A wooden rotor blade for a model helicopter is held by a single bolt. Its wood would crush there, so a plate on each face takes the pull. Datum: the bolt's axis; x toward the blade's tip, y toward the trailing edge.

- The blade pulls outward with 3.3 kN, shared by its two plates.
- Bolt: M5, plain shank, clamped in a fork 14.2 mm wide. The two plates' outer faces must be 14 mm apart.
- Wood: flat seats 7.8 mm apart, from x = −12 to 76. They start at y = −8 and reach y = 11 at the inner end, widening to 16 from x = 47 on. Glue film: 0.1 mm.
- Two steel dowels of 4 mm pass through wood and plates at (28, 0) and (58, 2).
- The blade must be able to swing in the fork, whose floor lies 32 mm inward of the bolt's axis.
- Used outdoors. Eight plates a year.

Between the wood's seat and the required outer face there are 3.1 mm, so with the glue film the plate is 3 mm thick. That is enough at the bolt: 1,650 N over 5 × 3 mm is 110 MPa on the hole's edge, and 6061-T6 yields at about 275. Across the hole the section carries 31 MPa.

The wood sets the length. Glue should work at low stress, so the plate runs 75 mm out along the blade and widens from 22 to about 25 mm. Some 1,700 mm² of it lie on wood, for a shear of 1 MPa. The two dowels back up the glue; their holes are reamed to 3.99 for a press fit.

The inner end stops 12 mm past the bolt, level with the wood, so that it can swing in the fork. Its corners are rounded to 8 mm. A laser cuts the flat outline, the holes are finished in a jig, and black anodising protects the plate outdoors.

The model, in FreeCAD:

```python
"""Root plate."""

import FreeCAD as App
import Part
from FreeCAD import Vector

SEAT = 0.01
BLADE_ROOT = 12
ROOT_PLATE_T = 3
ROOT_PLATE_L = 75
ROOT_DOWELS = [(28, 0), (58, 2)]
Z = Vector(0, 0, 1)


def hole(shape, centres, d, start, end):
    tools = [Part.makeCylinder(d / 2, end - start, Vector(x, y, start), Z) for x, y in centres]
    return shape.cut(tools)


def round_corners(shape, x, r):
    """Rounds the upright edges at x."""
    edges = [
        e for e in shape.Edges
        if abs(e.CenterOfMass.x - x) < 1e-4 and abs(e.CenterOfMass.z - ROOT_PLATE_T / 2) < 1e-4
    ]
    return shape.makeFillet(r, edges)


corners = [(-BLADE_ROOT, -11), (40, -11), (ROOT_PLATE_L, -9), (ROOT_PLATE_L, 14), (45, 14), (-BLADE_ROOT, 11)]
points = [Vector(x, y, 0) for x, y in corners]
plate = Part.Face(Part.makePolygon(points + points[:1])).extrude(Z * ROOT_PLATE_T)
plate = round_corners(plate, -BLADE_ROOT, 8)
plate = round_corners(plate, ROOT_PLATE_L, 6)
plate = hole(plate, [(0, 0)], 5.1, 0, ROOT_PLATE_T)
plate = hole(plate, ROOT_DOWELS, 4 - SEAT, 0, ROOT_PLATE_T)

result = plate
Part.show(result)
```
